Four of these hold the lid of a quadcopter's electronics cage 25 mm above its main plate. That makes 12,000 a year.

An M2 × 6 screw enters each end along the axis: through the 2.5 mm main plate at the bottom and through the 1.5 mm lid at the top. Either end may go either way up. On the two front posts, a soft camera holder with 3.2 mm bores is pushed over the lowest 3.5 mm and must grip. The lid leaves a round seat 5 mm across for each post.

When the craft lands on its back, one post may take its whole weight, 1 N. The screws come out whenever the cage is opened, so the threads must last. Every gram counts on a 99 g craft.

The post needs good threads in a slim, light rod. Aluminium 6061-T6 weighs about 0.5 g a piece here, where steel would weigh three times that. The post is turned from drawn rod and anodised.

At 3.5 mm across it stretches the holder's 3.2 mm bore by 0.3 mm, stays inside the 5 mm seat, and leaves 0.75 mm of wall round an M2 thread. The 1 N load is trivial for that section.

The screw reaches 3.5 mm into the bottom end and 4.5 mm into the top. Both ends are tapped 5.5 mm deep, so the post has no wrong way up and no screw bottoms. The 1.6 mm drilling goes to 6.7 mm, which gives the tap's lead three pitches of room. The middle 11.6 mm stays solid. A 0.2 mm chamfer on each outer edge helps the soft holder slide on.

The model, in FreeCAD:

```python
"""Post."""

import FreeCAD as App
import Part
from FreeCAD import Vector

M2 = 2
M2_PITCH = 0.4
POST_D, POST_L, POST_THREAD, POST_DRILLED, POST_CHAMFER = 3.5, 25, 5.5, 6.7, 0.2

post = Part.makeCylinder(POST_D / 2, POST_L)
post = post.makeChamfer(POST_CHAMFER, [e for e in post.Edges if isinstance(e.Curve, Part.Circle)])
for end, inward in ((Vector(0, 0, POST_L), Vector(0, 0, -1)), (Vector(0, 0, 0), Vector(0, 0, 1))):
    post = post.cut(Part.makeCylinder(M2 / 2, POST_THREAD, end, inward))
    post = post.cut(Part.makeCylinder((M2 - M2_PITCH) / 2, POST_DRILLED, end, inward))

result = post
Part.show(result)
```
